A folding drone arm is locked open by a ring that a gloved hand screws across its joint. Along the arm, x counts from the hinge pin. The inner half has a male M46 x 1.5 thread from x = -6 to 9 mm. The outer half meets it face to face at x = 9, with a 44 mm flange up to x = 29 and a 39 mm body beyond. The ring must draw that flange inward. Unlocked, it stays on the outer half and clears x = 9, but a rivet head blocks it at x = 53. The top of a hose passes 31 mm below the axis. The joint carries 46 N m of bending at full thrust, and rotor vibration must not loosen the ring. It works in dust and pesticide mist; 400 a year.

I need a union nut that is light and grips well in a wet glove. It is turned from 6061 bar and anodised. Thread, guide bore and shoulder are bored in one chucking, so that they run true to each other.

The thread is 14.5 mm long, with a relief behind it for the tool. Next comes a 44.1 mm bore that guides the flange with 0.1 mm of play, then a shoulder that pulls on the flange's back. Taking the pull at the axis and the pivot at the flange's edge, 46 N m / 22 mm is 2.1 kN. The thinnest ring, at the relief, has about 270 mm², so that is 8 MPa on average.

The sleeve is 40 mm long. Run back 18 mm, it spans x = 13 to 53, clear of the joint and just short of the rivet.

A groove in the rear lip holds a 2 mm O-ring, squeezed about 15% on the 39 mm body, which brakes the sleeve. Eighteen shallow flutes on the 51 mm outside give the grip.

CAD program (FreeCAD, mm):

```python
"""Lock sleeve."""

import FreeCAD as App
import Part
from FreeCAD import Vector

HINGE_D = 39
THREAD_D = 46
FLANGE_D = 44
FLANGE_END_X = 29
SLEEVE_D, SLEEVE_FROM_X, SLEEVE_TO_X, SLEEVE_BAND, SLEEVE_PLAY = 51, -5, 35, (47, 4), 0.3
SLEEVE_THREAD_TO_X = 9.5
SLEEVE_RELIEF = (46.6, 3)
SLEEVE_GUIDE_PLAY = 0.1
FLUTES, FLUTE_D, FLUTE_DEPTH = 18, 8, 1.1
ORING_GROOVE = (42.4, 2.6)
ORING_X = 32
SLEEVE_OUTSIDE = [(SLEEVE_D / 2 - 1, SLEEVE_FROM_X), (SLEEVE_D / 2, SLEEVE_FROM_X + 1), (SLEEVE_D / 2, SLEEVE_TO_X - SLEEVE_BAND[1]), (SLEEVE_BAND[0] / 2, SLEEVE_TO_X - SLEEVE_BAND[1]), (SLEEVE_BAND[0] / 2, SLEEVE_TO_X)]
SLEEVE_INSIDE = [(THREAD_D / 2, SLEEVE_FROM_X), (THREAD_D / 2, SLEEVE_THREAD_TO_X), (SLEEVE_RELIEF[0] / 2, SLEEVE_THREAD_TO_X), (SLEEVE_RELIEF[0] / 2, SLEEVE_THREAD_TO_X + SLEEVE_RELIEF[1]),
                 ((FLANGE_D + SLEEVE_GUIDE_PLAY) / 2, SLEEVE_THREAD_TO_X + SLEEVE_RELIEF[1]), ((FLANGE_D + SLEEVE_GUIDE_PLAY) / 2, FLANGE_END_X), ((HINGE_D + SLEEVE_PLAY) / 2, FLANGE_END_X), ((HINGE_D + SLEEVE_PLAY) / 2, SLEEVE_TO_X)]

X_AXIS = Vector(1, 0, 0)


def half_section(points):
    """The face that a turned piece is revolved from."""
    corners = [Vector(x, r, 0) for r, x in points]
    return Part.Face(Part.makePolygon(corners + corners[:1]))


sleeve = half_section(SLEEVE_OUTSIDE + SLEEVE_INSIDE[::-1]).revolve(Vector(0, 0, 0), X_AXIS, 360)

groove = Part.makeCylinder(ORING_GROOVE[0] / 2, ORING_GROOVE[1], Vector(ORING_X - ORING_GROOVE[1] / 2, 0, 0), X_AXIS)
sleeve = sleeve.cut(groove)

flute = Part.makeCylinder(FLUTE_D / 2, SLEEVE_TO_X - SLEEVE_FROM_X,
                          Vector(SLEEVE_FROM_X, (SLEEVE_D + FLUTE_D) / 2 - FLUTE_DEPTH, 0), X_AXIS)
flutes = [flute.rotated(Vector(0, 0, 0), X_AXIS, i * 360 / FLUTES) for i in range(FLUTES)]
sleeve = sleeve.cut(flutes)

result = sleeve.removeSplitter()
Part.show(result)
```
